A current sensor sits round each lower busbar of a 690 V, 2000 A breaker, in a bay at the back of the housing. It needs a retainer that keeps it on its seats through the shocks of switching. The same piece should close the channel in which the sensor's leads run forward.

Sizes count from the bar's axis.

- Bar: 80 x 20 mm, live; it passes through.
- Sensor: flat rear face, 104.5 x 74 mm.
- Two housing bosses, level with that face: 25 mm to each side, 43 mm up, for 3.5 mm screws.
- Lead channel: 10.4 mm wide on the centre line, from 42 to 56.4 mm down.
- Bay: walls 54 mm to each side; a rib from 52 mm up. Round bosses, 24 mm across, stand 60 mm to each side, at 55 mm up and 48 mm down.
- 12,000 a year.

A flat face and two bosses in the same plane call for a flat plate. I rout it from 2 mm glass-polyester laminate. Steel would be as simple, but it would close a magnetic ring round one phase, which heats up, and it would bring metal close to a live bar.

- The window is 81 x 21 mm, half a millimetre clear of the bar all round.
- The plate is 106 mm wide and covers the sensor's whole rear face. It reaches 49 mm up, to take in both screws.
- Its upper corners are rounded to 10 mm. Square ones would come within 9.2 mm of the round bosses' centres, and so run into them.
- A tongue 9 mm wide hangs from the lower edge to 55.5 mm down. It fills the channel's section with 0.7 mm to spare at each side, so no separate plug is needed.

CAD program (build123d, mm):

```python
"""Sensor lid, drawn in its place in the breaker.

x runs to the rear, z up. The bar's axis lies at y = 0, z = 120, and the sensor's rear face at x = 281.
"""

from functools import cache
from build123d import *

SIDES = (-1, 1)  # right, left
CHANNEL_W, CHANNEL_FLOOR = 10, 64  # under each sensor, for its leads
BAR_W = 80
BAR_T = 20
BAR_Z = (120, 230)
SENSOR_X = (246, 281)
SENSOR_LID_T = 2
SENSOR_SCREW = (25, 163)
CUT = Mode.SUBTRACT


def outline(*corners, r=0):
    """A polygon through (u, v) or (u, v, radius) corners; r rounds those that name no radius."""
    face = Face(Wire.make_polygon([c[:2] for c in corners]))
    for c in corners:
        if radius := (c[2] if len(c) > 2 else r):
            face = face.fillet_2d(radius, [face.vertices().sort_by_distance((*c[:2], 0))[0]])
    return face


def holes(d, *centres):
    with Locations(*centres):
        Circle(d / 2, mode=CUT)


LID_SCREWS = [(s * SENSOR_SCREW[0], SENSOR_SCREW[1]) for s in SIDES]


@cache
def make_sensor_lid():
    """It holds the sensor on its seats; its tongue closes the channel of the leads."""
    half, low = CHANNEL_W / 2 - 0.5, CHANNEL_FLOOR + 0.5
    with BuildPart() as lid:
        with BuildSketch(Plane.YZ.offset(SENSOR_X[1])):
            add(outline((-53, 83), (-half, 83, 3), (-half, low, 3), (half, low, 3), (half, 83, 3), (53, 83), (53, 169, 10), (-53, 169, 10), r=6))
            with Locations((0, BAR_Z[0])):
                RectangleRounded(BAR_W + 1, BAR_T + 1, 1.5, mode=CUT)
            holes(4, *LID_SCREWS)
        extrude(amount=SENSOR_LID_T)
    return lid.part


result = make_sensor_lid()
```
